An indoor delivery robot's base needs a cover over its front half, which luggage knocks at up to 1.2 m/s; 600 a year. From the floor point under the robot's centre (x forward, z up), it must clear a base plate at z 34–39 that reaches x 256 and y ±236, rest on a deck plate whose top is at z 258 and whose edge runs at x 216 and y ±196, stay below z 265, and meet a rear cover at x 0, where brackets offer flat faces at y ±224, z 163, leaning inward 2.8° as they rise, each with M3 threads at x 8, 32 mm above and below, under a shared cover plate of 31 × 105 × 1.5 mm. Through its front show two 16 mm transducers at y ±15, z 204, a 14 mm receiver at z 142.5, and two bars of 70 × 9 mm at z 122 and 163.

The cover is seen and knocked, and 600 a year pay for a mould, so it is ABS with a wall of about 3 mm. Up to z 87 a band stands nearly 6 mm further out than the wall above it and meets luggage first.

The wall leans 2.8°, which matches the brackets and lets the mould open upward. A slide pulled forward forms the front openings, with 1 mm or more of clearance round each sensor and bar. The side recesses and their screw holes would lock the part in the mould, so a further slide at each side, pulled out square to the wall, forms them. At the top a 3.5 mm lip reaches 16 mm over the deck plate and carries the weight.

At each side a thickened pad holds half of a recess, 1.5 mm deep, for the shared cover plate. It leaves 3 mm of plastic for two countersunk M3 screws; their countersinks take 1.7 mm of it, and 1.3 mm stays under the heads. With these four screws out, the cover slides off forward. It ends 0.3 mm short of x 0, which leaves room for the joint.

CAD program (build123d, mm):

```python
"""Front skirt."""

import math
from build123d import *

BOW = 1100  # radius of the bowed ends
BASE_PLAN = (260, -260, 240, 70, 70)
WALL = 3
SKIRT_FOOT, SKIRT_TOP, LIP_INSET = 32, 261.5, 60
SKIRT_WALL = ((8, 89), (14.5, 222))
SEAM_GAP = 0.6
SEAM_COVER, SEAM_COVER_Z, SEAM_COVER_T = (32, 106), 163, 1.5
SEAM_SCREWS = [(x, s) for x in (-8, 8) for s in (-32, 32)]
SONAR_Z, SONAR_PITCH, SONAR_D = 204, 30, 16
REAR_SONARS = (-70, 0, 70)
STRIP = (70, 9, 10)
STRIP_Z = (122, 163)
DOCK_EYE_Z = sum(STRIP_Z) / 2
REAR_CAMERA_Z = 165
PANEL_Z = 130
PANEL_WINDOW = (100, 37, 6)
PLATE_Z, PLATE_T = 254, 4
PLATE_TOP = PLATE_Z + PLATE_T
SENSOR_X = 237


def tan(degrees):
    return math.tan(math.radians(degrees))


def polar(r, degrees):
    return r * math.cos(math.radians(degrees)), r * math.sin(math.radians(degrees))


def outline(plan, inset=0.0, z=0.0):
    """The eight edges of a plan: straight sides, bowed ends and round corners, anticlockwise from the right side."""
    front, rear, half, r_front, r_rear = plan
    ends = []
    for tip, r, way in ((front, r_front, 1), (rear, r_rear, -1)):
        turn = math.degrees(math.asin((half - r) / (BOW - r)))
        x = tip - way * (BOW - polar(BOW - r, turn)[0])
        corner = [(x + way * polar(r - inset, a)[0], half - r + polar(r - inset, a)[1]) for a in (90, (90 + turn) / 2, turn)]
        ends.append([Vector(u, -way * v, z) for u, v in corner] + [Vector(tip - way * inset, 0, z)] + [Vector(u, way * v, z) for u, v in corner[::-1]])
    edges = []
    for before, end in zip(ends[::-1], ends):
        edges += [Edge.make_line(before[-1], end[0]), *(Edge.make_three_point_arc(*end[k:k + 3]) for k in (0, 2, 4))]
    return edges


def blended(points, closed=True):
    """A wire through corners (u, v) or (u, v, radius), in the XY plane."""
    spots, count, runs = [Vector(*p[:2]) for p in points], len(points), []
    for k, at in enumerate(spots):
        if len(points[k]) > 2 and points[k][2]:
            a, b, r = (spots[k - 1] - at).normalized(), (spots[(k + 1) % count] - at).normalized(), points[k][2]
            half = math.radians(a.get_angle(b)) / 2
            runs.append([at + a * (r / math.tan(half)), at + (a + b).normalized() * (r / math.sin(half) - r), at + b * (r / math.tan(half))])
        else:
            runs.append([at])
    edges = []
    for k, run in enumerate(runs):
        edges += [Edge.make_three_point_arc(*run)] if len(run) > 1 else []
        ahead = runs[(k + 1) % count][0]
        edges += [Edge.make_line(run[-1], ahead)] if (closed or k < count - 1) and (ahead - run[-1]).length > 1e-6 else []
    return Wire(edges)


def ring(plan, profile):
    """A profile of (inset, height, blend radius) swept once round a plan."""
    edges = outline(plan)
    section = Plane(edges[0] @ 0, x_dir=(0, 1, 0), z_dir=(1, 0, 0)) * Face(blended(profile))
    return Solid.sweep(section, Wire(edges), transition=Transition.TRANSFORMED)


def prism(points, plane, amount, both=False):
    """A blended polygon on a plane, drawn out along the plane's normal."""
    start = plane.offset(-amount) if both else plane
    return Solid.extrude(start * Face(blended(points)), plane.z_dir * amount * (2 if both else 1))


def shifted(spots, *origins):
    return [(x + u, y + v) for x, y in origins for u, v in spots]


def grid(xs, ys):
    return [(x, y) for x in xs for y in ys]


(WALL_INSET, WALL_Z), (SHOULDER_INSET, SHOULDER_Z) = SKIRT_WALL
SKIRT_LEAN = math.degrees(math.atan2(SHOULDER_INSET - WALL_INSET, SHOULDER_Z - WALL_Z))
SKIRT_OUTSIDE = [(0, SKIRT_FOOT), (2.2, 87, 2.5), (WALL_INSET, WALL_Z, 1.5), (SHOULDER_INSET, SHOULDER_Z, 3.5), (19.5, 225, 1.5), (20, 229, 3), (40, SKIRT_TOP, 8), (LIP_INSET, SKIRT_TOP)]
SKIRT_INSIDE = [(LIP_INSET, PLATE_TOP), (41.4, PLATE_TOP, 4.5), (23, 228, 1), (22.3, 223.2, 3), (17.4, 220.2, 1), (10.9, 86.8, 3.5), (5.1, 84.8, 1), (WALL, SKIRT_FOOT)]
SEAM_Y = BASE_PLAN[2] - WALL_INSET - (SEAM_COVER_Z - WALL_Z) * tan(SKIRT_LEAN)
SEAM_PLANES = [Plane((0, side * SEAM_Y, SEAM_COVER_Z), x_dir=(-side, 0, 0), z_dir=(0, side, tan(SKIRT_LEAN))) for side in (-1, 1)]
SEAM_PAD = WALL + SEAM_COVER_T
END_PLANE = Plane.YZ.offset(SENSOR_X)


def skirt_openings(end):
    """What the end slide forms in the front (1) or the rear (-1) skirt."""
    with BuildSketch(END_PLANE) as openings:
        with Locations(*shifted([(-SONAR_PITCH / 2, 0), (SONAR_PITCH / 2, 0)], *[(y, SONAR_Z) for y in ((0,) if end > 0 else REAR_SONARS)])):
            Circle(SONAR_D / 2 + 1)
        if end > 0:
            with Locations(*[(0, z) for z in STRIP_Z]):
                SlotOverall(STRIP[0] + 2, STRIP[1] + 2)
            with Locations((0, DOCK_EYE_Z)):
                Circle(SONAR_D / 2 + 0.5)
        else:  # depth camera, switch, brake release and socket, vents
            with Locations((0, REAR_CAMERA_Z)):
                RectangleRounded(62, 19, 4)
            with Locations((0, PANEL_Z)):
                RectangleRounded(*PANEL_WINDOW)
            with Locations(*grid((-88, -78, -68, -58, 58, 68, 78, 88), (142,))):
                SlotOverall(60, 4, rotation=90)
    return openings.sketch


def skirt_moulding(end):
    with BuildPart() as skirt:
        add(ring(BASE_PLAN, SKIRT_OUTSIDE + SKIRT_INSIDE))
        for plane in SEAM_PLANES:  # a pad behind each seam cover, and the cover's recess
            add(prism([(-20, -62), (20, -62), (22, 59), (-22, 59)], plane.offset(-SEAM_PAD), SEAM_PAD - 1))
            with BuildSketch(plane.offset(-SEAM_COVER_T)):
                SlotOverall(SEAM_COVER[1], SEAM_COVER[0], rotation=90)
            extrude(amount=5, mode=Mode.SUBTRACT)
        split(bisect_by=Plane.YZ.offset(SEAM_GAP / 2))
        extrude(skirt_openings(end), amount=30, mode=Mode.SUBTRACT)
    return skirt.part


SEAM_HOLE, SEAM_SINK = 3.4, 6.8  # ISO 10642 M3
SEAM_SEATS = [plane.offset(-SEAM_COVER_T) * Pos(*spot) for plane in SEAM_PLANES for spot in SEAM_SCREWS]
end = 1

with BuildPart() as skirt:
    add(skirt_moulding(end))
    with Locations(*SEAM_SEATS):
        CounterSinkHole(SEAM_HOLE / 2, SEAM_SINK / 2, 8, 90)

result = skirt.part
```
